Two of these parts stand left and right of a robot's battery and carry the bar that holds it down.

- Datum: the top of the 1.5 mm tray on which pack and posts stand. The tray lies on a 6 mm deck.
- Pack: 195 mm high, 150 mm wide, 7.3 kg. The posts' axes lie 85 mm from its middle, so 10 mm from its sides.
- A bar of 3 mm sheet lies across both posts. A 10 mm foam pad under it should be squeezed by 3 mm.
- M6 screws, 16 mm long, come from below through deck and tray, and from above through the bar.
- The posts also keep the pack from sliding sideways. Allow 1 g, 72 N, on one post at half height.
- The battery is changed now and then, so the upper joint is opened again.
- Number: 200 a year.

The pad's squeezed height sets the length: 195 + 10 - 3 = 202 mm.

With 10 mm from the axis to the pack, a 16 mm bar leaves a gap of 2 mm. It is a stock size and needs no turning on its outside. The ends are faced, chamfered by 0.5 mm and tapped. 6061-T6 is strong enough: 72 N at 100 mm bend the foot by 7.2 N m, and with the M6 hole taken off the section that is 18 MPa.

Both ends have M6 threads 15 mm deep, drilled 18 mm. The upper screw reaches 16 - 3 = 13 mm in, which spares the aluminium thread when the bar is taken off again. The lower one reaches 8.5 mm. Since both ends are alike, the post can't be fitted the wrong way up.

The model, in FreeCAD:

```python
"""Battery post."""

import FreeCAD as App
import Part
from FreeCAD import Vector

PITCH = {3: 0.5, 4: 0.7, 5: 0.8, 6: 1, 12: 1, 16: 1, 19: 1, 20: 1, 22: 1}
TAP_DEPTH = {3: 8, 4: 12, 6: 15}  # of blind threads
LEAD = 0.5
SPACER_D = 16
BATTERY = (150, 180, 195)
BATTERY_GAP = 7
UNDER = Vector(0, 0, -1)
OVER = Vector(0, 0, 1)


def drill(shape, places, d, depth):
    for point, direction in places:
        shape = shape.cut(Part.makeCylinder(d / 2, depth, point, direction))
    return shape


def tap(shape, places, d):
    """A blind thread, with its drilled hole three pitches deeper."""
    shape = drill(shape, places, d, TAP_DEPTH[d])
    return drill(shape, places, d - PITCH[d], TAP_DEPTH[d] + 3 * PITCH[d])


BATTERY_POST_L = BATTERY[2] + BATTERY_GAP

post = Part.makeCylinder(SPACER_D / 2, BATTERY_POST_L)
post = post.makeChamfer(LEAD, [e for e in post.Edges if isinstance(e.Curve, Part.Circle)])
post = tap(post, [(Vector(0, 0, 0), OVER), (Vector(0, 0, BATTERY_POST_L), UNDER)], 6)

result = post
Part.show(result)
```
